- Visible link between a robot's panning head drive and its camera; it turns 90 degrees each way.
- Datum: pan axis, and top of the fixed cover plate, which has a 37 mm hole.
- Below: a turning collar, 36 mm across, stands in that hole, and its 42 mm flange turns 0.5 mm under the plate. The collar's face is 0.5 mm above the plate, with a 6 mm pilot standing 2.5 mm higher. Four M2 screws on a 12 mm circle come from above, through the collar into the drive's output disc.
- The camera's lead rises through a 13.5 x 7 mm slot in the collar, 13 mm ahead of the axis. Its plug must pass.
- Camera: body 42 mm wide, underside at 31 mm; front bezel 58 mm wide, from 5 mm ahead of the axis, underside at 23 mm. M3 threads in both sides, 3 mm behind the axis and 40 mm up.
- A 30 N knock on the camera must not reach the drive's shaft.
- Wiped daily; 20 a year.

The plug sets the diameter. With its slot 13 mm off the axis, the bore has to be 34 mm. A 2 mm wall makes the top 38 mm across, and the foot widens to 42 mm.

That foot protects the drive too. It overlaps the plate's 37 mm hole by 2.5 mm all round, 0.5 mm above it. Air alone in that gap isn't enough: the neck is screwed fast to the drive, so the rim would land on the plate only once the shaft had tilted by 1.4 degrees, and until then the shaft would take the knock. So when the neck is mounted, the 0.5 mm gaps above the plate, in its hole and below it are filled with PTFE slide film. A full 0.5 mm leaves no play and can jam the neck, so each robot gets the thickest film with which the neck still turns freely, and doesn't rock.

The 3 mm floor has four 2.4 mm screw holes, a 6.4 mm hole for the pilot and the lead's slot, in line with the collar's. The screws are driven down the open bore before the camera goes on.

Two ears, 4 mm thick and 12 mm wide, take the camera's side screws. They stand 42.4 mm apart: at 42 mm, just the camera's width, paint alone can keep it out. The front is cut away for the bezel.

Hollow body, ears and cut-outs in one piece suit sintered PA12, and twenty a year don't pay for a mould. It is filled and painted, so that it wipes clean.

The part in build123d (millimetres):

```python
"""Camera neck."""

import functools
import math
from build123d import *

def sin(angle):
    return math.sin(math.radians(angle))


def cos(angle):
    return math.cos(math.radians(angle))


DOWN = (0, 0, -1)
RIGHT = (1, 0, 0)
ON_FLOOR = (Align.CENTER, Align.CENTER, Align.MIN)
CLEAR = {2: 2.4, 2.5: 2.9, 3: 3.4, 4: 4.5, 5: 5.5, 6: 6.6}
WALL = 3
CRADLE_TOP = 91
NECK_BASE_D = 42
NECK_TOP_D = 38
NECK_PLAY = 0.5  # between the rim and the cover plate; filled with PTFE slide film when the neck is mounted
NECK_PILOT_D = 6
NECK_BASE = CRADLE_TOP + NECK_PLAY
NECK_FLOOR = NECK_BASE + WALL
CAMERA_X = 21
EAR_X = CAMERA_X + 0.2  # the ears' inner faces, with room for paint
CAMERA_FRONT = -5
CAMERA_LOW = 122
CAMERA_TOP = 147
BEZEL_X = 29
BEZEL_LOW = 114
EAR_T, EAR_W, EAR_SCREW = 4, 12, (3, 131)
PAN_PCD = 12
LENS_LEAD_Y, LENS_SLOT = -13, (13.5, 7)  # where the camera's lead passes the neck's floor; a USB-C plug's 12.35 x 6.5 goes through


def facing(point, way):
    """A place whose z axis points the given way."""
    return Plane(point, z_dir=way).location


def ring_of(diameter, start=45):
    return [(diameter / 2 * cos(start + 90 * k), diameter / 2 * sin(start + 90 * k)) for k in range(4)]


def block(x, y, z, mode=Mode.ADD):
    """A box between two limits on each axis."""
    with Locations((min(x), min(y), min(z))):
        return Box(abs(x[1] - x[0]), abs(y[1] - y[0]), abs(z[1] - z[0]), align=Align.MIN, mode=mode)


def rod(diameter, low, high, mode=Mode.ADD):
    """A cylinder along z at each of the current locations."""
    with Locations((0, 0, low)):
        return Cylinder(diameter / 2, high - low, align=ON_FLOOR, mode=mode)


def turned(outline):
    """The solid that an outline of (radius, z) gives when it turns about z."""
    with BuildPart(mode=Mode.PRIVATE) as piece:
        with BuildSketch(Plane.XZ):
            Polygon(*outline, align=None)
        revolve(axis=Axis.Z)
    return piece.part


def neck_holes():
    """For the four M2 screws into the drive, and the camera's lead."""
    with BuildSketch(Plane.XY.offset(NECK_FLOOR), mode=Mode.PRIVATE) as holes:
        with Locations(ring_of(PAN_PCD)):
            Circle(CLEAR[2] / 2)
        with Locations((0, LENS_LEAD_Y)):
            SlotOverall(*LENS_SLOT)
    return holes.sketch


@functools.cache
def make_camera_neck():
    """A hollow neck with two ears for the camera. Its z is the pan axis, with z = 0 91 mm below the cover plate's top; the camera looks along -y."""
    ear_y, ear_z = EAR_SCREW
    with BuildPart() as neck:
        add(turned([(0, NECK_BASE), (NECK_BASE_D / 2, NECK_BASE), (NECK_BASE_D / 2, BEZEL_LOW - 6), (NECK_TOP_D / 2, CAMERA_LOW), (0, CAMERA_LOW)]))
        block((-EAR_X - EAR_T, EAR_X + EAR_T), (ear_y - EAR_W / 2, ear_y + EAR_W / 2), (CAMERA_LOW - EAR_T, ear_z))
        with Locations(facing((0, ear_y, ear_z), RIGHT)):
            Cylinder(EAR_W / 2, 2 * (EAR_X + EAR_T))
            Cylinder(CLEAR[3] / 2, 2 * (EAR_X + EAR_T), mode=Mode.SUBTRACT)
        block((-EAR_X, EAR_X), (-NECK_BASE_D, NECK_BASE_D), (CAMERA_LOW, CAMERA_TOP), Mode.SUBTRACT)
        block((-BEZEL_X, BEZEL_X), (-NECK_BASE_D, CAMERA_FRONT + 0.3), (BEZEL_LOW - 0.3, CAMERA_TOP), Mode.SUBTRACT)
        rod(NECK_TOP_D - 4, NECK_FLOOR, CAMERA_LOW, Mode.SUBTRACT)
        rod(NECK_PILOT_D + 0.4, NECK_BASE, NECK_FLOOR, Mode.SUBTRACT)
        extrude(neck_holes(), WALL, dir=DOWN, mode=Mode.SUBTRACT)
    return neck.part


result = make_camera_neck()
```
